- Two of these, 1300 mm apart on a welded wall, carry the profile rails of one rigid lift carriage for a stack of pallets.
- Datum: the middle of the rail, upward positive.
- Rail: 15 mm wide, 580 mm long, with M4 screws at −270, −150, −90, 30, 150 and 270 mm that reach 7 mm into the seat.
- The rail's seat lies 25 mm in front of the wall's sheet. A square post stands with its side 45 mm from the rail's centre line.
- End stops, 40 mm long and 80 mm wide, are centred at −530 and +310 mm. Each has two M10 screws 50 mm apart across the rail, reaching 15 mm in.
- The two carriages on a rail are 292 mm apart, and the overhanging stack pulls one and presses the other with about 3 kN.
- 80 a year, dry indoor use.

Both rails guide one stiff carriage, so their seats must lie in one plane although the wall is a weldment. A solid bar that is welded on first and faced afterwards gives that; folded sheet would leave nothing to machine.

I use S235 flat bar, finished to 90 × 25 mm. At 90 mm wide its edge meets the post's side, where it can be welded, and the other edge gives the stops full support. The length of 880 mm ends flush with both stops, so rail and stops share one machined face.

The M4 threads are 10 mm deep. The M10 threads are 18 mm deep, and with the drill's run-out 4 mm of steel remains behind them. All are tapped after welding, in line with the faced seat, and the bar is then powder-coated with the wall. The faced side and all threads are masked for that, as some 0.1 mm of powder would spoil the common plane and clog the M4 threads; a film of oil protects the bare steel indoors.

The part in build123d (millimetres):

```python
"""Guide bar, drawn lying on its back: X points up the wall from the rail's middle, and the faced seat is z = 0."""

from functools import cache
from build123d import *

PITCH = {3: 0.5, 4: 0.7, 5: 0.8, 6: 1, 8: 1.25, 10: 1.5, 12: 1.75, 16: 2, 20: 2.5, 24: 3}  # ISO 261, coarse


def join(solid, *places):
    add([at * solid for at in places] or solid)


def cut(tool, *places):
    add([at * tool for at in places] or tool, mode=Mode.SUBTRACT)


def turned(*profile):
    """A half section of (radius, z), revolved about Z."""
    with BuildPart() as part:
        with BuildSketch(Plane.XZ):
            Polygon(*profile, align=None)
        revolve(axis=Axis.Z)
    return part.part


def stepped(z0, *steps, bore=0):
    """A round body from z0 through steps of (diameter, z where it ends)."""
    starts = [z0, *(z for _, z in steps)]
    outside = [point for (d, z), start in zip(steps, starts) for point in ((d / 2, start), (d / 2, z))]
    return turned((bore / 2, z0), *outside, (bore / 2, starts[-1]))


def block(x0, x1, y0, y1, z0, z1, corner=0):
    with BuildPart() as part:
        with BuildSketch(Plane.XY.offset(z0)):
            with Locations(((x0 + x1) / 2, (y0 + y1) / 2)):
                RectangleRounded(x1 - x0, y1 - y0, corner) if corner else Rectangle(x1 - x0, y1 - y0)
        extrude(amount=z1 - z0)
    return part.part


@cache
def tapped(m, depth, above=0):
    """A blind thread down from z = 0, with the run-out of its tap drill."""
    return stepped(-depth - 2 * PITCH[m], (m - PITCH[m], -depth), (m, above))


RAIL_HOLES = [Pos(x, 0) for x in (-270, -150, -90, 30, 150, 270)]
POST = 100
POST_X = 745
LIFT = 200
LIFT_RAIL_X = 650
LIFT_RAIL_Z = 965
GUIDE_BAR_T = 25
UPRIGHT_Z = (455, 1055)
STOP_BLOCK, STOP_BOLTS = (40, 80, 45), [Pos(0, -25), Pos(0, 25)]
STOP_BLOCKS = [Pos(UPRIGHT_Z[0] - STOP_BLOCK[0] / 2 - LIFT_RAIL_Z, 0) * Rot(0, 0, 180), Pos(UPRIGHT_Z[1] + LIFT + STOP_BLOCK[0] / 2 - LIFT_RAIL_Z, 0)]

half = POST_X - POST / 2 - LIFT_RAIL_X
with BuildPart() as bar:
    join(block(STOP_BLOCKS[0].position.X - STOP_BLOCK[0] / 2, STOP_BLOCKS[1].position.X + STOP_BLOCK[0] / 2, -half, half, -GUIDE_BAR_T, 0))
    cut(tapped(4, 10), *RAIL_HOLES)
    cut(tapped(10, 18), *(at * bolt for at in STOP_BLOCKS for bolt in STOP_BOLTS))

result = bar.part
```
